Drives the toothed belt of a crawler's track. Places are in mm from the side plate's inner face, outboard positive.

1. Belt: 50 mm wide, centred at 36, pitch 20 mm, 28 teeth round the wheel. Its pitch line lies 1.4 mm above the land between its teeth. Teeth are round, 10 mm wide and 5 high. A middle rib, 10 mm wide and 10.7 deep, guides it.
2. Hub: flange 100 mm across, outboard face at 18; nose 43.9 mm across, reaching 54; six M6 threads on an 80 mm circle. Screws are M6 × 35 with 1.6 mm washers.
3. Side plate ends at 5; a cover starts at 77.5.
4. Peak torque 160 N m, both ways.
5. Runs in fuel or water, with grit and no grease.
6. Ten a year.

Acetal runs against the belt without grease, doesn't corrode, and cuts easily from rod. Load allows it: 160 N m at 87.7 mm is 1.8 kN, and even on a single tooth that is 1,820 / (36 × 5) = 10 MPa.

The outside is 175.4 mm, the belt's land. Its 28 gaps are half-round pockets of 5.6 mm radius, so a 5 mm belt tooth doesn't bottom. They are plain bores centred on the rim, which need no gear cutter. A groove 12 mm wide takes the guide rib, with 1 mm on each side.

The wheel is 48 mm wide and centred on the belt, so the hub's flange sinks 6 mm into its inner face. A dish, 130 mm across and 16 mm deep, hides the screw heads and leaves a web of 26 mm. With washer and flange that makes 35.6 mm, which suits the M6 × 35 screws.

Each screw passes through a stainless sleeve, 10 mm outside, 6.6 mm inside and 26.1 mm long, pressed into a 9.95 mm hole. Bare acetal creeps under the screws, so their 6 kN each would fall to about 3 kN; at a wet friction of 0.15 that holds 6 × 3,000 × 0.15 × 0.04 = 108 N m of the 160, and the wheel would then knock to and fro in 6.6 mm holes. The sleeves are 0.1 mm longer than the web, so the clamp lies on them and not on the acetal. Metal bears on metal, the 6 kN stays, and the joint holds 6 × 6,000 × 0.15 × 0.04 = 216 N m. At peak torque each sleeve pushes on the acetal with 160 / (6 × 0.04) = 667 N, which is 667 / (10 × 26) = 2.6 MPa.

CAD program (CadQuery, mm):

```python
"""Sprocket. z = 0 is the middle of its width, 36 mm outboard of the side plate's inner face; +z looks outboard."""

import cadquery as cq

LEAD_IN = 0.5  # chamfer
HULL_X = 223  # inner face of a side plate
PLATE = 5
SPAN = 62  # room for the track
TRACK_X = HULL_X + PLATE + SPAN / 2
SPROCKET_TEETH = 28
LAND_R = 87.7  # inside of the belt, between its teeth
TOOTH_H = 5
GAP_R = 5.6  # pocket for a tooth in the sprocket
WHEEL_W = 48
GUIDE_SLOT = 12
GUIDE_DEEP = 7
DISH_D = 130  # recess for the sprocket's screws
DISH_DEEP = 16
IDLER_D = 2 * (LAND_R - TOOTH_H)
HUB_D = 44
HUB_FROM = 10  # from the side plate's inner face
HUB_FLANGE = 100
HUB_FLANGE_T = 8
HUB_CIRCLE = 80
SLEEVE_PRESS = 9.95  # hole for a pressed-in stainless sleeve, 10 x 6.6 x 26.1, which bears the screw's clamp
WHEEL_FROM = TRACK_X - HULL_X - WHEEL_W / 2  # from the side plate's inner face

HUB_SEAT = HUB_FROM + HUB_FLANGE_T - WHEEL_FROM

half = WHEEL_W / 2
seat = HUB_SEAT - half
edge = 1  # chamfer of the rim

# half section, (radius, z)
wheel = (
    cq.Workplane("XZ")
    .polyline([
        (HUB_D / 2, seat + LEAD_IN),
        (HUB_D / 2 + LEAD_IN, seat),
        ((HUB_FLANGE + 1) / 2, seat),
        ((HUB_FLANGE + 1) / 2, -half),
        (LAND_R - edge, -half),
        (LAND_R, -half + edge),
        (LAND_R, half - edge),
        (LAND_R - edge, half),
        (DISH_D / 2, half),
        (DISH_D / 2, half - DISH_DEEP),
        (HUB_D / 2, half - DISH_DEEP),
    ])
    .close()
    .revolve(360, (0, 0), (0, 1))
)

guide_groove = (
    cq.Workplane("XY")
    .circle(LAND_R + 1)
    .circle(IDLER_D / 2 - GUIDE_DEEP)
    .extrude(GUIDE_SLOT / 2, both=True)
)

tooth_gaps = (
    cq.Workplane("XY")
    .polarArray(LAND_R, 0, 360, SPROCKET_TEETH)
    .circle(GAP_R)
    .extrude(half, both=True)
)

hub_screws = (
    cq.Workplane("XY")
    .polarArray(HUB_CIRCLE / 2, 30, 360, 6)
    .circle(SLEEVE_PRESS / 2)
    .extrude(half, both=True)
)

result = wheel.cut(guide_groove).cut(tooth_gaps).cut(hub_screws)
```
